The undriven end of a robot vacuum's brush roller needs a closure that carries it in a ball bearing. Distances are from the end face of the roller's ABS core, outward. The core is 22 mm outside, with a 16.8 mm bore that narrows by 0.6° a side and has two opposite ribs, 2 mm wide and 1.4 mm high. Four bristle strips lie in grooves that open at this face and must not slide out; their backing stands 0.1 mm proud of the core, and the bristles begin 2 mm in. The bearing has a 4 mm bore and sits from 4.7 to 8.7 mm. The roller turns at 1,200 rpm, a jam can put 10 N on this end, and long hair creeps toward the bearing. 100,000 a year.

Three jobs meet here, so I mould one acetal piece: a cup that grips the core, a disc that closes it and a journal for the bearing.

The cup goes 8 mm into the bore. It has the bore's own taper and is 0.04 mm larger in radius, so it grips along its length, and two slots take the ribs and stop it turning. Its wall is 1.6 to 1.8 mm.

The disc is 25 mm across and stands 1.5 mm above the core's surface, which holds hair back from the bearing. Its rim reaches 1.7 mm over the core's end and traps the backs of the bristle strips. It stops short of the first bristles at 2 mm.

The journal is 4.04 mm, a light press in the bearing, with a thicker neck behind it as a shoulder. With 10 N at the bearing's middle, 2 mm from that shoulder, it sees 20 N mm / 6.5 mm³ = 3 MPa. The gate is on the journal's end face, off the fit.

The model, in build123d:

```python
"""Idle plug. The core's end face lies at z = -74, and outward is toward -z."""

from build123d import *

DRAFT = 0.6
CORE_D = 22
CORE_X, CORE_BORE = (-74, 79), 16.8
SIDES = (-1, 1)
CUT = Mode.SUBTRACT


def both(*points):
    """Each point on the left and on the right."""
    return [(s * p[0], *p[1:]) for p in points for s in SIDES]


def tiles(w, h, *centres, r=0, turn=0):
    with BuildSketch() as s:
        with Locations(*(centres or [(0, 0)])):
            RectangleRounded(w, h, r, rotation=turn) if r else Rectangle(w, h, rotation=turn)
    return s.sketch


def discs(d, *centres):
    with BuildSketch() as s:
        with Locations(*(centres or [(0, 0)])):
            Circle(d / 2)
    return s.sketch


def outline(points, r=0):
    """A polygon; a third number in a point rounds that corner, r rounds the others."""
    with BuildSketch() as s:
        with BuildLine():
            Polyline(*[p[:2] for p in points], close=True)
        make_face()
        for p in points:
            if radius := (p[2] if len(p) > 2 else r):
                fillet(s.vertices().sort_by_distance((*p[:2], 0))[0], radius)
    return s.sketch


def prism(sketch, z0, z1, taper=DRAFT, on=Plane.XY, r=0):
    """The sketch extruded from z0 to z1, narrowing by the draft as it goes; r rounds the edges of its far end."""
    way = on.z_dir * (1 if z1 > z0 else -1)
    start = Plane(on.origin + on.z_dir * z0, z_dir=way)
    bodies = [Solid.extrude(on.offset(z0).location * face, way * abs(z1 - z0)) for face in sketch.faces()]
    if taper:
        bodies = [b.draft([f for f in b.faces() if abs(f.normal_at().dot(way)) < 0.5], start, taper) for b in bodies]
    if r:
        bodies = [b.fillet(r, b.faces().sort_by(Axis(start.origin, way))[-1].edges()) for b in bodies]
    return Part(bodies)


def sink(sketch, z0, z1, taper=DRAFT, on=Plane.XY, r=0):
    """A drafted pocket or hole, from its mouth at z0; r rounds the corner at its floor."""
    add(prism(sketch, z0, z1, taper, on, r), mode=CUT)


def turned(points, at=(0, 0), seam=90):
    """A body of revolution about an upright axis, from (r, z) points."""
    return Pos(*at) * Rot(0, 0, seam) * Solid.revolve(Plane.XZ * outline(points).face(), 360, Axis.Z)


def core_keys(grow=0.0):
    """Two ribs in the core's bore, which the plugs' slots take."""
    return tiles(3.2 + 8 * grow, 2 + 2 * grow, *both((CORE_BORE / 2 + 0.2, 0)))


def end_plug(end, way):
    """A hair shield with a slotted cup that is pressed into the core's end, and a rim that traps the ends of the bristle strips."""
    z, r = lambda d: end + way * d, CORE_BORE / 2
    add(turned([(0, z(1.5)), (12.5, z(1.5)), (12.5, z(-1.7)), (CORE_D / 2 + 0.4, z(-1.7)), (CORE_D / 2 + 0.12, z(0)), (r + 0.04, z(0)), (r - 0.04, z(-7.5)), (r - 0.4, z(-8)),
                (r - 1.6, z(-8)), (r - 1.8, z(-0.4)), (0, z(-0.4))]))
    sink(core_keys(0.18) & discs(CORE_BORE + 1), z(-8), z(0))


IDLE_BEARING_X = -82.7

x = IDLE_BEARING_X
with BuildPart() as p:
    end_plug(CORE_X[0], -1)
    add(turned([(0, x), (1.7, x), (2.02, x + 0.4), (2.02, x + 4), (2.6, x + 4), (2.7, CORE_X[0] - 1), (0, CORE_X[0] - 1)]))

result = p.part
```
